- Links a damper's piston rod to the crank pin of an artificial knee. Datum: the crank pin's axis.
- The pin is 8 mm and runs in a plain bush, 10 mm outside and 12 mm long, which this part holds.
- The rod is 10 mm thick. Its end face lies 15 mm from the datum and is coned to 8.6 mm across. An M6 stud stands 8 mm out of it.
- The eye turns through about 140° in a slot of the knee head. The slot is 12.4 mm wide and leaves 7.9 mm round the pin's centre; the rod leaves by its open side.
- The rod pushes with up to 5.7 kN as the knee bends under load, and pulls as it stretches.
- Sweat and dust reach it. 500 are needed a year.

The slot decides the outline: 12 mm thick and 7.5 mm in radius, which leaves 0.2 mm each side and 0.4 mm round the end. With the 10 mm bore for the bush, 2.5 mm of wall remains over the top and at the sides.

The push goes through the rod's end face. Less the thread, that face has only about 30 mm², so 5.7 kN gives 190 MPa. This calls for a strong alloy, and 7075-T6 bears it at a third of steel's weight. But bare 7075 pits in sweat, the more so against the steel rod and bush. So the eye is anodised about 0.01 mm thick before the bush is pressed in. Bore and thread are not masked, since they too touch steel. Half the film grows outward: it takes 0.01 mm off the bore's diameter, which is reamed that much over, and 0.02 mm off the thread's pitch diameter, which fits within the 0.026 mm that a 6g stud leaves. The shank tapers from 15 to 10 mm, the rod's width, and ends square at 15 mm.

The M6 thread runs up to the bore. The stud fills 8 mm of it and stops 2 mm short of the bush.

The profile is the same through the whole thickness, so the eye is milled flat from plate with its bore, and the shank is tapped in a jig.

The part in CadQuery (millimetres):

```python
"""Rod eye."""

import cadquery as cq

EYE_SHANK = 15

eye = (
    cq.Workplane("XZ")
    .polyline([(-7.5, 7.5), (7.5, 7.5), (7.5, -3), (5, -EYE_SHANK), (-5, -EYE_SHANK), (-7.5, -3)])
    .close()
    .extrude(6, both=True)
)
eye = eye.edges("|Y").filter(lambda e: abs(e.Center().z + 3) < 0.1).fillet(7)
eye = eye.edges("|Y and >Z").fillet(7.4)
eye = eye.faces("<Y").workplane(origin=(0, 0, 0)).hole(10)  # size when anodised; reamed 0.01 over before
eye = eye.faces("<Z").workplane(origin=(0, 0, 0)).hole(6, EYE_SHANK)  # A thread at its major diameter

result = eye
```
